The user balances a tonearm with this part and then screws it forward to set the stylus force. One turn should change the force by 3 g; the stylus is 221 mm ahead of the pivot. Balance needs about 5,000 g mm behind the pivot.

It runs on a 9.95 mm rod that starts 14 mm behind the pivot and ends at 64 mm. Two sprung 3 mm balls stand 0.4 mm out of the rod's side, at 38 and 50.4 mm, and are to guide it.

A 4 g scale ring fits on its front: 27 mm outside, 20.1 mm bore, 4.8 mm deep. A 0.6 mm wire spring holds the ring; it lies 2 to 2.7 mm from the ring's rear face, reaches in to 19.5 mm diameter, and has a tang pointing inward to 7.55 mm from the axis, 1 mm off the centre line.

Keep within 17 mm of the rod's axis. Handled often. 6,000 a year.

The balls are 12.4 mm apart, so a groove with a 6.2 mm lead fits both. For 3 g a turn the moving mass is then 3 x 221 / 6.2 = 107 g, ring included, and it balances about 47 mm behind the pivot, well on the rod. A 12.4 mm lead would halve the mass and put balance beyond the rod's end.

Brass gives about 103 g in a body 28 mm across and 21 mm long, with a 20 mm spigot 4.6 mm long for the ring. It turns well and is chrome plated against fingers.

The groove is 0.9 mm deep with sloping sides, 2 mm wide at the bore. Each ball beds on its two edges and clears the floor by 0.5 mm, so the springs take up the play. It runs out at both ends, so the weight screws on from behind. The spigot has a groove down to 18 mm for the wire spring, and a 1 mm hole for its tang.

CAD program (CadQuery, mm):

```python
"""Counterweight.

z runs to the rear along the rod's axis, from the shoulder behind the scale ring.
As drawn, this shoulder stands 33.5 mm behind the pivot (WEIGHT_Y); BALL_Y also counts from the pivot.
"""

from math import radians, tan
import cadquery as cq


def lean(height, angle):
    return height * tan(radians(angle))


WEIGHT_D = 28
WEIGHT_Y = 33.5
WEIGHT_L = 21
STUB_D = 10
BALL_Y = 38
LEAD, HELIX_DEPTH, HELIX_TIP, SPIGOT_D, SPIGOT_L = 6.2, 0.9, 1, 20, 4.6  # 3 g a turn
RING_GROOVE = (2, 2.7)
TANG_R = 1
TANG_L = 1.5


def spin(*points):
    """Revolves a profile of (diameter, z) points."""
    return (
        cq.Workplane("XZ")
        .polyline([(d / 2, z) for d, z in points])
        .close()
        .revolve(360, (0, 0, 0), (0, 1, 0))
    )


def helical_groove(body, section, lead, z, turns):
    """Cuts a groove of (radius, z) section that passes +x at the height z."""
    helix = cq.Wire.makeHelix(lead, lead, section[0][0])
    turn = cq.Workplane("XZ").polyline(section).close().sweep(helix, isFrenet=True)
    for i in turns:
        body = body.cut(turn.translate((0, 0, z + i * lead)))
    return body


def weight_blank():
    d, s, bore, (a, b) = WEIGHT_D, SPIGOT_D, STUB_D, RING_GROOVE
    return spin(
        (bore, -SPIGOT_L), (s - 0.8, -SPIGOT_L), (s, 0.4 - SPIGOT_L),
        (s, -b), (18, -b), (18, -a), (s, -a), (s, 0),
        (d - 1, 0), (d, 0.5), (d, WEIGHT_L - 1), (d - 2, WEIGHT_L), (bore, WEIGHT_L),
    )


r, half = STUB_D / 2, HELIX_TIP / 2
mouth = half + lean(HELIX_DEPTH + 0.3, 30)
groove = [(r - 0.3, -mouth), (r + HELIX_DEPTH, -half), (r + HELIX_DEPTH, half), (r - 0.3, mouth)]
weight = helical_groove(weight_blank(), groove, LEAD, BALL_Y - WEIGHT_Y, range(-2, 3))  # for the balls

# for the ring spring's tang
tang_hole = (
    cq.Workplane("YZ", origin=(SPIGOT_D / 2, -TANG_R, -sum(RING_GROOVE) / 2))
    .circle(1 / 2)
    .extrude(-(TANG_L + 1.3))
)
weight = weight.cut(tang_hole)

result = weight
```
